One end of a vane motor's chamber needs a wall that also carries the rotor's front bearing. Measured forward from the cylinder's end face, the bearing, 13 mm outside and 5 mm wide, lies from 1 to 6 mm; a ring at 6 mm stops it, and it must rest on that ring alone, pushed there with 10 N. An 8.3 mm spacer on the rotor turns through the wall. The 12.1 mm rotor runs 0.02 mm behind the datum at up to 30,000 rpm, and five vanes sweep a 14 mm bore whose centre is 0.9 mm above the rotor's. Air at 5 bar with oil mist fills the chamber and should leak little. Everything is clamped in a 19 mm housing bore, with a 1.5 mm pin 8 mm below the axis to keep it in line. Output is 1,500 motors yearly.

The rear face is a sliding seal for rotor and vanes, so it must be hard, flat and square to the bearing. The plate is turned from nitriding steel 31CrMoV9, drilled, nitrided and ground: pocket and front face in one setting, then the rear face parallel to the front one.

It is 6 mm long and 18.98 mm across, which centres it in the 19 mm bore. The 13 mm pocket is 5.1 mm deep. The extra 0.1 mm keeps the bearing off the bottom, so that only the ring in front sets its place and the rotor's end gap stays as adjusted.

A web of 0.9 mm closes the chamber. Its 8.4 mm hole leaves 0.05 mm round the spacer, narrow enough to hold back the air without touching. The rear outer edge stays sharp where the plate meets the cylinder, while the front edge is chamfered. A 1.6 mm hole takes the pin.

CAD program (build123d, mm):

```python
"""Front plate. z runs rearward from its front face, so the cylinder's end face is at z = 6; y points up."""

from build123d import *

EDGE, BREAK = 0.3, 0.15  # chamfers, broken edges
PILOT_PLAY = 0.02
FRONT_BEARING = (6, 13, 5)  # 686
NOSE_L = 24.5
SPIGOT_L = 9
TAIL_BEARING_SINK = 1
STACK_D = 19
COVER_H = 2
COVER_GAP = 0.3
LOCK_NUT_L = 3.5
GEAR_W = 6
GEAR_FLOAT = 0.1
CARRIER_T = 5
CARRIER_COLLAR_L = 0.5
HUB_L = 9.5
HUB_GAP = 0.5
THRUST_L = 4
WEB = 1
FRONT_HOLE_D = 8.4
WEB_GAP = 0.1
PIN_R = 8
PIN_HOLE_D = 1.6
NOSE_X = COVER_H + COVER_GAP
SEAM_X = NOSE_X + NOSE_L
LOCK_NUT_X = SEAM_X + SPIGOT_L - TAIL_BEARING_SINK
TANG_X = LOCK_NUT_X + LOCK_NUT_L
CARRIER_X = TANG_X + HUB_GAP
RING_X = CARRIER_X + HUB_L
PLANET_X = RING_X + CARRIER_COLLAR_L + CARRIER_T + GEAR_FLOAT
THRUST_X = PLANET_X + GEAR_W + GEAR_FLOAT
FRONT_PLATE_X = THRUST_X + THRUST_L
CYLINDER_X = FRONT_PLATE_X + FRONT_BEARING[2] + WEB


def steps(z, *lands):
    """A stepped profile that starts at z; each land is (diameter, z of its end)."""
    points = []
    for d, end in lands:
        points += [(d, z), (d, end)]
        z = end
    return points


def chamfered(profile, front=EDGE, rear=EDGE):
    """The profile with its two ends chamfered; negative sizes for a bore."""
    (d0, z0), *middle, (d1, z1) = profile
    start = [(d0 - 2 * front, z0)] * bool(front) + [(d0, z0 + abs(front))]
    return start + middle + [(d1, z1 - abs(rear))] + [(d1 - 2 * rear, z1)] * bool(rear)


def half_section(outside, inside=None):
    inside = inside or [(0, outside[0][1]), (0, outside[-1][1])]
    with BuildSketch(Plane.XZ) as section:
        Polygon(*dict.fromkeys((d / 2, z) for d, z in inside + outside[::-1]), align=None)
    return section.sketch


PILOT_D = STACK_D - PILOT_PLAY  # outside diameter, which centres the plate in the housing
FRONT_PLATE_L = CYLINDER_X - FRONT_PLATE_X
FRONT_PLATE_OUT = chamfered(steps(0, (PILOT_D, FRONT_PLATE_L)), EDGE, 0)
FRONT_PLATE_IN = chamfered(steps(0, (FRONT_BEARING[1], FRONT_BEARING[2] + WEB_GAP), (FRONT_HOLE_D, FRONT_PLATE_L)), -BREAK, 0)

with BuildPart() as plate:
    revolve(half_section(FRONT_PLATE_OUT, FRONT_PLATE_IN), Axis.Z)
    with Locations((0, -PIN_R)):
        Hole(PIN_HOLE_D / 2)

result = plate.part
```
